Design the curved outer wall of a blower casing, 40 a year. It gathers the gas from the impeller and leads it up to the outlet.

Seen from the front, x runs right and y up from the shaft. The impeller is 360 across and turns anticlockwise at 5600 rpm. Two flat cheeks close the casing, 104 apart, and need to stand out 10 beyond your wall for their welds. The outlet is a 104 square opening at y = 230, from x = 148 to 252. Its left side is a separate flat tongue 2 thick, from x = 146 to 148 and down to y = 134; your wall starts at its left face. Condensate leaves by an 18 mm hole in the rear cheek, centred at x = 26, y = -221. A frame rail runs below, from x = 100 to 135, with its top at y = -255.

The gas is damp and slightly acid, at about 80 °C, and up to 6 kPa below room pressure.

The room round the impeller should grow toward the outlet, as more and more gas joins the stream. A true spiral needs a changing bend, so I use two arcs, which a plate roll makes with two settings.

The first arc has a radius of 200 about the shaft and runs from the tongue over the top to the left. It stays 20 from the impeller, so little gas slips round again. After a 4 mm flat, the second arc of 226 sweeps underneath. The gap widens to 50 at the bottom and 72 on the right, where the wall goes straight up to the outlet.

The lowest point lies at x = 26, y = -230, level with the drain hole's lower edge, so water runs out. With the cheeks' lips, the casing clears the rail by over 20.

The wall is a strip of 2 mm 316L, 104 wide and about 1430 long, laser-cut, rolled and welded to the cheeks. On its flat part, 6 kPa causes 0.006 × 104² / (2 × 2²) = 8 MPa.

The part in OpenSCAD (millimetres):

```openscad
// Scroll.

$fn = 360;

SCROLL_RS = [200, 226];
SCROLL_FLAT = 4;
SCROLL_W = 104;
SCROLL_T = 2;
SCROLL_TOP = 230;
MOUTH_XS = [2 * SCROLL_RS[1] - SCROLL_RS[0] - SCROLL_W, 2 * SCROLL_RS[1] - SCROLL_RS[0]];
TONGUE_ANGLE = acos((MOUTH_XS[0] - SCROLL_T) / (SCROLL_RS[0] + SCROLL_T));
eps = 0.01;

function arc(centre, r, start, end) =
    let (steps = ceil($fn * abs(end - start) / 360))
    [for (k = [0 : steps])
        let (a = start + (end - start) * k / steps)
        centre + r * [cos(a), sin(a)]];

// The room inside the scroll, grown all round: two arcs with a short flat between them, and the mouth.
module scroll_outline(grow, top = SCROLL_TOP) {
    r1 = SCROLL_RS[0] + grow;
    r2 = SCROLL_RS[1] + grow;
    centre = SCROLL_RS[1] - SCROLL_RS[0];
    left = MOUTH_XS[0] - grow;
    right = MOUTH_XS[1] + grow;
    polygon(concat(
        arc([0, 0], r1, acos(left / r1), 180),
        arc([centre, -SCROLL_FLAT], r2, 180, 360),
        [[right, top], [left, top]]
    ));
}

linear_extrude(height = SCROLL_W, center = true)
    difference() {
        scroll_outline(SCROLL_T);
        scroll_outline(0, SCROLL_TOP + eps);
        corner = (SCROLL_RS[0] + SCROLL_T) * [cos(TONGUE_ANGLE), sin(TONGUE_ANGLE)];
        polygon([
            [0, 0],
            [MOUTH_XS[0] + 10, 0],
            [MOUTH_XS[0] + 10, SCROLL_TOP + eps],
            [corner[0] - eps, SCROLL_TOP + eps],
            corner
        ]);
    }
```
